Design the peg that links the breaker's pole shaft to its opening spring, and that also drives the open/closed flag.

Sideways positions count from the inner face of the mechanism's left plate. The peg is held in a lever on the pole shaft, 6 mm thick, from 4 to 10 mm, with a bore of 5.98 mm. The flag's fork, 6.2 mm wide, lies at 1.2 to 3.7 mm. The spring's end loop, of 2 mm wire, pulls at 17.1 mm and must not wander along the peg.

The peg can only be put in from the left, through a 9 mm hole in the plate and then through the fork. Afterwards it travels with the lever, 28 mm from the shaft's axis, through 49° in about 60 ms, and must not touch the plate.

The spring pulls with an estimated 45 N when the poles are open and 150 N when closed. Indoor air, 2,000 a year.

Because the peg enters from one side, its spring end has to pass through fork and lever first. It is therefore 6 mm in diameter at both ends, with no head: 0.2 mm free in the fork, and a 0.02 mm press fit in the lever.

It runs from 1 to 21.1 mm. The left end passes right through the fork and stays 1 mm off the plate. For the spring's loop there is a groove 2.4 mm wide and 4 mm in diameter, with a 2.8 mm collar beyond it to keep the loop on.

The highest bending stress is where the peg leaves the lever, 7.1 mm from the spring: 150 x 7.1 / 21.2 = 50 MPa. In the groove the lever arm is only 1.2 mm, so the thinner section sees 150 x 1.2 / 6.3 = 29 MPa. C45, turned from bar and blackened, bears both easily.

The model, in build123d:

```python
"""Spring peg. Along z from left to right; the inner face of the mechanism's left plate lies at z = 3. One end leads the position flag, the groove takes the opening spring's loop."""

from build123d import *

def spaced(count, pitch, middle=0):
    return [middle + (k - (count - 1) / 2) * pitch for k in range(count)]


SHEET = 3  # steel plates, and their inner bend radius
POLE_PITCH = 70
POLES = spaced(4, POLE_PITCH)
MID = POLES[2]  # middle of fascia, beam and mechanism
FRAME_GAP = 64
FRAME_X = (MID - FRAME_GAP / 2 - SHEET, MID + FRAME_GAP / 2 + SHEET)  # outer faces
PIN_D = 6
DRIVE_T = 5
DRIVE_GAP = 17
OPENING_SPRING_X, LOOP_GROOVE = 20.1, 2.4
FLAG_X = (FRAME_X[0] + SHEET + 1.2, MID + DRIVE_GAP / 2 + DRIVE_T + 0.5)


def outline(*corners):
    """A polygon; a third number rounds that corner."""
    points = [c[:2] for c in corners]
    if sum(a[0] * b[1] - a[1] * b[0] for a, b in zip(points, points[1:] + points[:1])) < 0:
        points.reverse()
    with BuildSketch() as sketch:
        Polygon(*points, align=None)
        for u, v, r in (c for c in corners if len(c) > 2 and c[2]):
            fillet(sketch.vertices().sort_by_distance((u, v, 0))[0], r)
    return sketch.sketch


def lathe(*corners, mode=Mode.ADD):
    """Revolves a profile of (radius, z) about z."""
    add(revolve(Plane.XZ * outline(*corners), Axis.Z, mode=Mode.PRIVATE), mode=mode)


def shaft(start, *steps, edge=0.4):
    """Turns a stepped shaft along z, each step (diameter, up to z), with chamfered ends."""
    corners, z = [(0, start), (steps[0][0] / 2 - edge, start)], start + edge
    for d, end in steps:
        corners += [(d / 2, z), (d / 2, end)]
        z = end
    r = corners.pop()[0]
    lathe(*corners, (r, z - edge), (r - edge, z), (0, z))


with BuildPart() as part:
    shaft(FLAG_X[0] - 0.2, (PIN_D, OPENING_SPRING_X - LOOP_GROOVE / 2), (4, OPENING_SPRING_X + LOOP_GROOVE / 2), (PIN_D, OPENING_SPRING_X + 4))

result = part.part
```
